Design the hollow rotor shaft of a robot's elbow motor. It turns at up to 3,000 rpm. Everything is measured along it from the gear's rear face, z = 0.
- Wave generator: bore Ø14 with a flat 6.4 mm from the axis, z = -6.5 to -0.5, bonded
- Seal lip: Ø15, z = 0 to 3
- Front bearing: 15 × 24 × 5, from z = 4.2
- Magnet ring: bore Ø22, z = 12 to 22, bonded
- Rear bearing: 12 × 21 × 5, from z = 26.5; it takes thrust both ways
- Brake hub: bore Ø12, pressed on, z = 31.5 to 40
- A Ø8 tube with wires turns separately inside
- Torque: 0.45 N m when the brake slips
- Yearly need: 2,000

Everything on this shaft has to run true, and a rubber lip rubs on it, so it is turned from 42CrMo4, hardened, and ground on its seats.

The bore is Ø8.8, which leaves 0.4 mm round the wire tube. The thinnest wall is then 1.6 mm, under the rear bearing and brake hub. With 0.45 N m the shear stress there is only about 2 MPa, so the neighbours set the diameters, not strength.

The steps fall toward both ends. Wave generator and front bearing go on from the front; magnets, rear bearing and brake hub from the rear. A Ø23.6 collar stops the magnet ring at z = 12, and shoulders of Ø17.4 and Ø14.4 stop the bearings' inner rings.

A milled flat at the front carries the gear's torque, so the adhesive only has to keep the wave generator in place. Both bearing seats are 0.01 mm over size, for a light press fit.

The seal lip's track is ground to Ø14.95 from z = -0.5 to 4, which is 0.05 mm under the front bearing's bore, so that the bearing slides freely over it. At the bearing seat's Ø15.01 the bearing would be pressed across the track and could score it, and grease would then creep past the lip. A Ø15 lip seal allows a shaft down to Ø14.89 (h11), so the lip still seals. From z = 4 to 4.2 a short cone leads the bearing onto its seat.

The part in FreeCAD (millimetres):

```python
"""Medium motor shaft."""

from math import sin, tan
import FreeCAD as App
import Part
from FreeCAD import Vector

LEAD_IN = 0.4
BOND = 0.06
TIGHT = 0.02
FRONT_BEARING, REAR_BEARING = (15, 24, 5), (12, 21, 5)  # 6802 and 6801
FRONT_START = 4.2
SEAL_TRACK = 14.95  # the front bearing slides over it without touching
STATOR_START = 9
END_WINDING = 3
SHAFT_BORE, CAM_SEAT, CAM_FLAT = 8.8, 14, 6.4
PLATE_DEPTH = 7
PLATE_LIP = 1
DISC_TOP = 7.5

spline_w = 6.5
stator_l = 16  # frameless motor
rotor_bore = 22


def half_section(corners):
    """The half section (r, z) of a round piece. A third number rounds that corner, or chamfers it if it is negative.

    The first corner stays sharp.
    """
    points = [Vector(c[0], 0, c[1]) for c in corners]
    count = len(points)
    edges = []
    last = points[0]
    for k in range(1, count + 1):
        corner = points[k % count]
        size = corners[k % count][2] if len(corners[k % count]) == 3 else 0
        if size == 0:
            edges.append(Part.LineSegment(last, corner).toShape())
            last = corner
            continue
        back = (points[k - 1] - corner).normalize()
        ahead = (points[(k + 1) % count] - corner).normalize()
        half = back.getAngle(ahead) / 2
        setback = size / tan(half) if size > 0 else -size
        start, finish = corner + back * setback, corner + ahead * setback
        edges.append(Part.LineSegment(last, start).toShape())
        if size > 0:
            middle = corner + (back + ahead).normalize() * (size / sin(half) - size)
            edges.append(Part.Arc(start, middle, finish).toShape())
        else:
            edges.append(Part.LineSegment(start, finish).toShape())
        last = finish
    return Part.Face(Part.Wire(edges))


REAR_START = -PLATE_LIP - REAR_BEARING[2]


def shaft_seats():
    """Diameters for the wave generator, the front bearing, the magnets and the rear bearing."""
    return CAM_SEAT - TIGHT, FRONT_BEARING[0] + 0.01, rotor_bore - BOND, REAR_BEARING[0] + 0.01


front, iron, plate = FRONT_START + FRONT_BEARING[2], STATOR_START + END_WINDING, STATOR_START + stator_l + 0.5 + PLATE_DEPTH
iron_end, rear, end = STATOR_START + stator_l - END_WINDING, plate + REAR_START, plate + DISC_TOP
cam_r, front_r, rotor_r, rear_r = (d / 2 for d in shaft_seats())
track_r = SEAL_TRACK / 2
front_shoulder, rear_shoulder = (bore / 2 + 1.2 for bore, *_ in (FRONT_BEARING, REAR_BEARING))

piece = half_section([
    (SHAFT_BORE / 2, -spline_w), (cam_r, -spline_w, -0.3), (cam_r, -0.5), (track_r, -0.5, -0.3),
    (track_r, FRONT_START - 0.2), (front_r, FRONT_START), (front_r, front),
    (front_shoulder, front), (front_shoulder, iron - 1.5, 0.5), (rotor_bore / 2 + 0.8, iron - 1.5),
    (rotor_bore / 2 + 0.8, iron), (rotor_r, iron),
    (rotor_r, iron_end, -LEAD_IN), (rear_shoulder, iron_end, 0.5), (rear_shoulder, rear),
    (rear_r, rear), (rear_r, end, -LEAD_IN), (SHAFT_BORE / 2, end),
]).revolve(Vector(0, 0, 0), Vector(0, 0, 1), 360)
flat = Part.makeBox(4, CAM_SEAT, spline_w, Vector(CAM_FLAT, -CAM_SEAT / 2, -0.5 - spline_w))

result = piece.cut(flat).removeSplitter()
Part.show(result)
```
